Two of these go into each junction box, so 200,000 a year. It is the insulating shell of a twist-on wire connector: a person turns it by hand, with up to 0.5 N m, and it drives a steel spring onto three stripped copper ends. It must also unscrew.

The spring is a conical coil of 0.9 mm square wire, 19.5 mm long, 9.3 mm across outside at the wide end and 5.1 mm at the narrow one. At the wide end its tail hooks outward to 6.7 mm from the axis. The spring must stay in the shell, and its turns must be free to open slightly as they climb the copper.

Three insulated cores, up to 4.7 mm each, enter at the mouth. No bare copper may show. 240 V, up to 75 °C, flame-retardant.

Turning by hand sets the outside. Two offset wings span 22 mm at the mouth, so 0.5 N m takes about 23 N from each finger. They run along the mould's pull, and the shell is moulded in flame-retardant polypropylene.

Inside, a skirt 13.4 mm wide takes the three cores and covers the ends of their insulation. Behind it a conical seat holds the spring, with about 0.6 mm of room round the narrow end for the turns to open. A collar only 0.25 mm high keeps the spring in; it is low enough to strip off the core.

The spring's tail lies in a slot and is driven both ways. At 5.7 mm from the axis, 0.5 N m puts 88 N on the slot, which is hard on polypropylene. A rib at the narrow end therefore pushes the wire's other end as well when the connector is screwed on. Unscrewing relies on the slot alone, so that torque needs a test.

The model, in CadQuery:

```python
"""Connector shell."""

import cadquery as cq
from math import acos, cos, radians, sin, tan

SHELL_L, SHELL_WALL, SHELL_SKIRT_D, SHELL_SKIRT_L = 31, 1.3, 16, 11
SHELL_NECK_D, SHELL_NECK_Z, SHELL_TIP_D = 13, 12.5, 9
WING_T, WING_OFFSET = 2, 3
WING_EDGE = [(0, 11), (8, 10.8), (9.5, 10.4), (10.5, 9.6), (12, 7.6), (13.5, 6.5), (16, 5.7), (22, 3.8)]  # depth, reach
COIL_WIRE, COIL_PITCH, COIL_Z = 0.9, 1.4, 10  # square wire, wound on edge
COIL_MOUTH, COIL_TAPERS = 6.8, [(1, 0), (1, 1.5), (11, 0.25)]  # turns, and the bore that each takes off
TAIL_R, TAIL_L = 2, 1  # the hook by which the shell turns the spring
COLLAR, SEAT_END_D = 0.25, 6  # the collar strips off its core
COIL_EDGE = COIL_WIRE / 2 ** 0.5  # from the wire's middle to its edges
COIL_STEPS = [taper / 4 for turns, taper in COIL_TAPERS for _ in range(2 * turns)]
COIL_RADII = [COIL_MOUTH / 2 + COIL_EDGE - sum(COIL_STEPS[:k]) for k in range(len(COIL_STEPS) + 1)]  # at each half turn
COIL_L = len(COIL_STEPS) * COIL_PITCH / 2
TAIL_ANGLE = acos(TAIL_R / (TAIL_R + COIL_RADII[0]))  # radians


def turned(*profile):
    """A solid about z from (radius, z) points."""
    return cq.Workplane("XZ").polyline(profile).close().revolve(360, (0, 0), (0, 1))


def spring_tail(width, z, height):
    """From the spring's mouth, bent round to point straight outward."""
    inner, outer = TAIL_R - width / 2, TAIL_R + width / 2
    c, s = cos(TAIL_ANGLE), sin(TAIL_ANGLE)
    c_mid, s_mid = cos(TAIL_ANGLE / 2), sin(TAIL_ANGLE / 2)
    return (
        cq.Workplane("XY", origin=(COIL_RADII[0] + TAIL_R, 0, z))
        .moveTo(-inner, 0)
        .threePointArc((-inner * c_mid, -inner * s_mid), (-inner * c, -inner * s))
        .line(TAIL_L * s, -TAIL_L * c)
        .line(-width * c, -width * s)
        .line(-TAIL_L * s, TAIL_L * c)
        .threePointArc((-outer * c_mid, -outer * s_mid), (-outer, 0))
        .close()
        .extrude(height)
    )


def shell_hollow():
    """The skirt's bore, the collar that traps the spring, the seat in which its turns can open, and the slot for its tail"""
    skirt, seat, end = SHELL_SKIRT_D / 2 - SHELL_WALL, COIL_RADII[0] + COIL_EDGE, SHELL_L - SHELL_WALL
    ledge, step = COIL_Z - COLLAR, COIL_Z - 1.5
    hollow = turned((0, 0), (skirt + 0.2, 0), (skirt, step), (seat, step), (seat - COLLAR, ledge - 0.5), (seat - COLLAR, ledge), (seat, COIL_Z),
                    (seat - 0.03, COIL_Z + COIL_PITCH), (SEAT_END_D / 2, end), (0, end))
    height = COIL_Z + COIL_EDGE - step
    slot = spring_tail(2 * COIL_EDGE + 0.1, step, height).intersect(
        cq.Workplane("XY", origin=(0, 0, step)).circle(skirt).extrude(height)
    )
    return hollow.union(slot)


def wing(side):
    """A ruled wing on one side of the shell."""
    sections = [
        cq.Sketch()
        .rect(reach, WING_T - 2 * z * tan(radians(1)))
        .vertices()
        .fillet(0.5)
        .moved(cq.Location((side * reach / 2, side * WING_OFFSET, z)))
        for z, reach in WING_EDGE
    ]
    return cq.Workplane("XY").placeSketch(*sections).loft(ruled=True)


skirt, neck, tip = SHELL_SKIRT_D / 2, SHELL_NECK_D / 2, SHELL_TIP_D / 2
shell = (
    turned((0, 0), (skirt, 0), (skirt - 0.3, SHELL_SKIRT_L), (neck, SHELL_NECK_Z), (tip, SHELL_L), (0, SHELL_L))
    .edges("%CIRCLE and (not <Z)")
    .fillet(1)
)
for side in (-1, 1):
    shell = shell.union(wing(side))
shell = shell.cut(shell_hollow())
shell = shell.cut(turned((0.9, 0), (1.1, -0.2), (tip - 1.5, -0.2), (tip - 1.3, 0)).translate((0, 0, SHELL_L)))

# The rib that pushes the spring's small end, so that the turns open as they go on
rib = (
    cq.Workplane("XY")
    .box(2, 1.5, 2.2, centered=False)
    .translate((COIL_RADII[-1] - COIL_EDGE, 0.05, COIL_Z + COIL_L - COIL_WIRE / 2))
)

result = shell.union(rib)
```
